A long, slender return spring in an air cylinder buckles unless something holds it from inside. This piece does that, and it also passes the piston's pull to the nut on the rod. Measure from its clamping face, which lies on the piston.

The spring sits on that same plane. It is 17.2 mm inside, and 69.7 mm long with the rod out, 19.7 mm with it in. The rod's tail has a 6.96 mm shank to 5.2 mm, a relief to 6.7 mm and an M6 thread to 15.7 mm. The locking nut is 10 mm across flats and 7 mm high, and a socket must tighten it to 4 N m, about 3.3 kN.

With the rod in, the end cap's floor is 19.7 mm away. A boss 10.8 mm across rises 2.1 mm from it on the axis. The piston may overrun by 0.8 mm. Air adds 412 N at most. Quantity: 3,000 a year, for five million strokes each.

I want as much length inside the spring as the cap allows. At 18 mm the guide stops 1.7 mm short of the cap's floor, or 0.9 mm after the overrun. It is 16.8 mm across, 0.2 mm a side inside the coils, and its last 1.5 mm taper to 16 mm so that the coils find their way on.

The nut has to sit beyond the relief, which ends at 6.7 mm, so its seat is at 7.5 mm. The nut then ends at 14.5 mm, with 1.2 mm of thread showing. From the seat outward the guide is hollow, 15.2 mm across. That leaves 1.8 mm round the nut's corners for a socket, and the cap's boss enters the same space. The wall there is 0.8 mm, thinning to 0.4 mm at the tip, and carries no clamp load.

A 7.1 mm pilot, 5.7 mm deep, centres the guide on the shank. It is turned from 6061-T6 and anodised, because the coils rub on it at every stroke.

CAD program (build123d, mm):

```python
"""Spring guide. The nut clamps it against the piston, on z = 0."""

from build123d import *

GUIDE_D, GUIDE_LENGTH = 16.8, 18  # keeps the spring from buckling
NOSE_D, NOSE = 16, 1.5  # leads the coils onto the guide
SOCKET_D, GUIDE_FLOOR = 15.2, 7.5  # room for the nut and its socket
GUIDE_BORE, PILOT_D, PILOT = 6.2, 7.1, 5.7  # over the rod's thread and its shank
UP = (Align.CENTER, Align.CENTER, Align.MIN)

with BuildPart() as guide:
    Cylinder(GUIDE_D / 2, GUIDE_LENGTH - NOSE, align=UP)
    with Locations((0, 0, GUIDE_LENGTH - NOSE)):
        Cone(GUIDE_D / 2, NOSE_D / 2, NOSE, align=UP)
    with Locations((0, 0, GUIDE_LENGTH)):
        CounterBoreHole(GUIDE_BORE / 2, SOCKET_D / 2, GUIDE_LENGTH - GUIDE_FLOOR)
    Cylinder(PILOT_D / 2, PILOT, align=UP, mode=Mode.SUBTRACT)

result = guide.part
```
